We want a round, coloured ornament that looks like an ankle joint on the outer side of each boot of a toy robot. Nothing turns there.

Datum: centre of the seat; y up, z straight out from the boot's side. The seat is a round flat pad, 11 across, and it leans back so that it faces 9° upward. The hole in it is 4.1 across and runs along z, not square to the pad, because the boot's mould opens that way. It is open to 4 mm depth.

The pad's edge should not show. Children will pick at the rim. Left and right boots have mirrored seats, and one part for both would save a tool. 200,000 a year, all in red.

A moulded ABS disc in the trim colour, 12 across, so it covers the 11 mm pad by 0.5 all round. It is 2.2 high with a stepped, rounded edge that gives a fingernail little to hold.

The disc leans 9° with the pad, but its peg runs along z like the hole. A peg square to the disc would jam. The peg is 4 across and reaches 2.8 in; glue holds it. A 1.8 core leaves its wall at 1.1, so no thick lump sits behind the visible face to sink.

A shallow upright slot, 0.6 deep, makes it look like a screw head. Disc, slot and peg are symmetric left to right, so the same piece fits both boots.

The model, in CadQuery:

```python
"""Ankle disc."""

import math
import cadquery as cq

ANKLE_TILT = 9
DISC_PEG_D = 4


def slope(angle):
    return math.tan(math.radians(angle))


def disc_peg():
    return (
        cq.Workplane("XY", origin=(0, 0, -2.8))
        .circle(DISC_PEG_D / 2)
        .circle((DISC_PEG_D - 2.2) / 2)
        .extrude(3.3)
    )


def make_ankle_disc():
    disc = (
        cq.Workplane("XZ")
        .polyline([(0, 0), (6, 0), (5.6, 1.2), (4, 2.2), (0, 2.2)])
        .close()
        .revolve(360, (0, 0), (0, 1))
        .edges("%CIRCLE and (not <Z)")
        .fillet(0.5)
    )

    # The slot widens by 15 degrees on its way up
    grow = slope(15) * (3 - 1.6)
    bottom = cq.Sketch().rect(1.1, 6.6).vertices().fillet(0.5).reset()
    top = cq.Sketch().rect(1.1 + 2 * grow, 6.6 + 2 * grow).vertices().fillet(0.5 + grow).reset()
    slot = (
        cq.Workplane("XY", origin=(0, 0, 1.6))
        .placeSketch(bottom, top.moved(cq.Location((0, 0, 3 - 1.6))))
        .loft(ruled=True)
    )

    return disc.cut(slot).rotate((0, 0, 0), (1, 0, 0), -ANKLE_TILT).union(disc_peg())


result = make_ankle_disc()
```
